We hang a festoon track along a wall and need the cantilever that holds it, 24 to a crane and 720 a year.

Measure from the front face of the wall plate, which is 240 mm wide and 300 mm high; the arm stands out squarely from its middle. The track is an I-beam with a flange 80 mm wide, running parallel to the wall with its centreline 620 mm out. Its top flange lies against the arm's underside. With the cable carriers parked, one arm carries 6.5 kN. The track should not sag more than 5 mm at the arm, or the carriers roll off on their own. Damp, dusty hall.

This is a short cantilever with a flat underside for the track, so a length of square tube does the whole job. An 80 × 80 × 5 mm tube has a section modulus of about 33 cm³. The moment at the wall is 6.5 kN × 0.62 m = 4.0 kN·m, which gives 122 MPa, about half the yield of S235. The end drops 2 mm under the track.

I cut it 680 mm long, so it ends 20 mm beyond the track's flange and leaves room for a weld on both edges. Both cuts are square and there are no holes. The tube is sawn, welded to the wall plate and painted.

CAD program (FreeCAD, mm):

```python
"""Wall arm, drawn upright: z runs outward from the front face of the wall plate."""

import FreeCAD as App
import Part
from FreeCAD import Vector

FEED_X = 14480
WALL_X = 15100
ARM = 80  # square tube of the festoon's arms

w, h, wall, length = ARM, ARM, 5, WALL_X - FEED_X + 60


def rounded_bar(w, h, radius):
    bar = Part.makeBox(w, h, length, Vector(-w / 2, -h / 2, 0))
    corners = [e for e in bar.Edges if e.BoundBox.ZLength > length / 2]
    return bar.makeFillet(radius, corners)


piece = rounded_bar(w, h, 2 * wall).cut(rounded_bar(w - 2 * wall, h - 2 * wall, wall))

result = piece
Part.show(result)
```
